Close the back of a robot's ankle drive. The drive's electronics stand there, in reach of dust and knocks. Distances run rearward from the casing's back face, which is 74 mm across; angles are about the drive's axis.

- Circuit board: 66 across, 1.6 thick, front face at 10. Three M3 pillars hold it on a 56 circle at 60, 180 and 300°, and their screws come from behind.
- Two cable plugs leave side by side at 0°, 9.5 either side of centre, each 18 wide and 7.5 high, out to radius 43. A 5 mm harness that moves with the knee comes to either one of them, and must not tug at the plug.
- Four 1.6 mm motor leads come out of the casing's side at 90°, up to 28 ahead of the back face, and run to the board at radius 43.6. The casing is 85 across there and 88 from 29.4 ahead; the slot that the leads leave by is 10 wide and runs on through the 88.
- The inside must breathe through a 4 mm plug, with room for a 24 mm trim ring round it.
- The plane between the legs is 30.7 behind the back face.
- 80 a year.

A cup, a cable duct and strain relief in one piece would need slides in a mould. Sintered PA12 needs none, and 80 a year suit it.

The cup is 74 across, like the casing's back face, and 15 deep, half the way to the plane between the legs. Its wall is 1.6 mm. Three 9 mm posts land on the board, so the same three countersunk M3 screws clamp cover and board to the pillars.

A 38 mm window at 0° lets both plugs in. Below each, a finger 6 wide and 2 thick reaches out to radius 58. The harness from the knee is tied to its finger, so that knee motion pulls on the finger and not on the contacts. On a plain finger only friction would keep the tie from slipping off the end, so each finger has a notch 3 wide and 1 deep in both edges at radius 54, and the tie lies in it.

The window must also keep dust out. Open up to the casing it would be 10.5 high, and the plugs are 7.5, so 129 mm² would stay open round them, ten times the breather's hole. It is therefore 8.5 high, and ends 8 ahead of the board's front face. The 2 mm strip of wall that is left there is cut back inside, to pass the board's sockets by 0.5 mm as the cover goes on.

Soft foam tape, 1 mm thick and 3 wide, goes on all four sides of each plug and closes the last 0.5 mm round it. It is laid aslant, in line with the cup's curved wall: the board touches the plug's underside up to 2.4 mm short of that wall, and leaves no room for tape there.

At 90° a duct with 1.2 mm walls covers the motor leads down the casing's side and across its back. Over its last 6 mm, where it enters the casing's slot, it is only 9.4 wide outside. A room of 8.4 all the way would leave its sides 0.5 mm there, too thin for sintered PA12, so the room narrows to 7.8, which makes them 0.8 mm; the four leads need 6.4. The room narrows 1 mm before the outside does, so that the sides are no thinner at the step.

The middle of the floor has a 4 mm hole for the breather, in a recess 24.4 across and 0.4 deep that centres the ring.

The part in CadQuery (millimetres):

```python
"""Medium cover. z = 0 is the drive's mounting face, and rearward is -z: the casing's back face lies at z = -38.3."""

import cadquery as cq

CLEAR = {3: 3.4}
SUNK = 2.24  # ISO 10642: head over thread diameter
CASING_SKIN = 1.5
CASING_BACK = 3.5
CASING_STEP = 2
ROTOR_ROOM = 1
END_WINDING = 3
LEAD_D = 1.6
LEAD_SLOT = 10
DUCT_WALL, DUCT_NECK = 1.2, 7.8  # the neck is the room's width in the casing's slot
BOARD_D, BOARD_T, BOARD_PCD = 66, 1.6, 56
BOARD_SPACER = 10
SOCKET = (20, 30, 18, 7.5)
SOCKET_Y = 9.5
TIE_FINGER, TIE_AT, TIE_NOTCH = (58, 6, 2), 54, (3, 1)  # reach, width, thickness; the cable tie's place; width and depth of its notches
COVER_D, COVER_WALL, COVER_ROOM = 74, 1.6, 1.8
HUB_RING, BREATHER = (17, 24, 1.5), (4, 8)

# An outer-rotor motor round one planetary stage. z = 0 is the mounting face, and the output looks up.
od, bearing, bearing_top = 88, (35, 60, 10), 4
ring_t, stack, rotor_od, web_t = 3, 13, 80, 2.5
flange_back = bearing_top - bearing[2] - 1.5
stack_front = flange_back - ring_t - 1 - END_WINDING
stack_back = stack_front - stack
web_front = stack_back - END_WINDING - 1
wall_front = web_front - web_t - 0.8
back = wall_front - CASING_BACK
board = back - BOARD_SPACER
end = board - BOARD_T - COVER_ROOM - COVER_WALL
floor = end + COVER_WALL
slim = rotor_od + 2 * ROTOR_ROOM + 2 * CASING_SKIN
lead_r = slim / 2 + LEAD_D / 2 + 0.3


def level(z):
    return cq.Workplane("XY", origin=(0, 0, z))


def lead_duct(wall):
    """The duct over a leg drive's motor leads, down the casing's side and across its back; without a wall, the room in it."""
    out, low, high = lead_r + LEAD_D / 2 + 0.4 + wall, board + 0.7 - wall, flange_back - 0.4 + wall
    start = COVER_D / 2 - 3
    return (
        cq.Workplane("XY", origin=(0, start, low))
        .box(LEAD_SLOT - 1.6 + 2 * wall, out - start, high - low, centered=(True, False, False))
        .edges(">Y and <Z")
        .fillet(7 + wall)
    )


cover = level(end).circle(COVER_D / 2).extrude(back - end).faces("<Z").edges().fillet(2.5)
cover = cover.union(lead_duct(DUCT_WALL)).cut(lead_duct(0))

# the sides are cut back outside to enter the casing's slot, and are made up inside from 1 mm before
neck_sides = (
    level(flange_back - 6.2)
    .pushPoints([(s * (DUCT_NECK / 2 + 0.3), slim / 2 - 1) for s in (1, -1)])
    .box(0.6, lead_r + 2 - (slim / 2 - 1), 6.4, centered=(True, False, False))
)
casing = (
    level(back)
    .circle((COVER_D + 0.6) / 2)
    .extrude(CASING_STEP - 0.3)
    .faces(">Z")
    .workplane()
    .circle((slim + 0.6) / 2)
    .extrude(-back - CASING_STEP + 0.3)
)
slot_sides = (
    level(flange_back - 5.2)
    .pushPoints([(s * LEAD_SLOT, od / 2) for s in (1, -1)])
    .rect(10.6, od)
    .extrude(10)
)
cover = cover.union(neck_sides).cut(casing).cut(slot_sides)

inside = level(floor).circle(COVER_D / 2 - COVER_WALL).extrude(back - floor).faces("<Z").edges().chamfer(1)
posts = level(floor).polarArray(BOARD_PCD / 2, 60, 360, 3).circle(4.5).extrude(COVER_ROOM)
cover = cover.cut(inside).union(posts)
cover = (
    cover.faces("<Z")
    .workplane(origin=(0, 0, end))
    .polarArray(BOARD_PCD / 2, 60, 360, 3)
    .cskHole(CLEAR[3], SUNK * 3, 90)
)

# foam tape fills the 0.5 mm round the plugs
sockets_w = 2 * SOCKET_Y + SOCKET[2] + 1
cover = cover.cut(
    cq.Workplane("XY", origin=(COVER_D / 2, 0, board - 0.5))
    .box(18, sockets_w, SOCKET[3] + 1, centered=(True, True, False))
)
# the sockets' corners pass the rim here as the cover goes on
cover = cover.cut(
    cq.Workplane("XY", origin=(SOCKET[1] - 4.5, 0, board))
    .box(10, sockets_w, BOARD_SPACER + 1, centered=(True, True, False))
)

reach, width, thick = TIE_FINGER
root = BOARD_D / 2 + 1.5
fingers = (
    level(board - 0.5 - thick)
    .pushPoints([(root, SOCKET_Y), (root, -SOCKET_Y)])
    .box(reach - root, width, thick, centered=(False, True, False))
    .edges("|Z and >X")
    .fillet(1.5)
)
notches = (
    level(board - 0.5)
    .pushPoints([(TIE_AT, y + s * width / 2) for y in (SOCKET_Y, -SOCKET_Y) for s in (1, -1)])
    .box(TIE_NOTCH[0], 2 * TIE_NOTCH[1], 3 * thick)
)
cover = cover.union(fingers.cut(notches))

cover = (
    cover.faces("<Z")
    .workplane(origin=(0, 0, end))
    .cboreHole(BREATHER[0], HUB_RING[1] + 0.4, 0.4)
)

result = cover
```
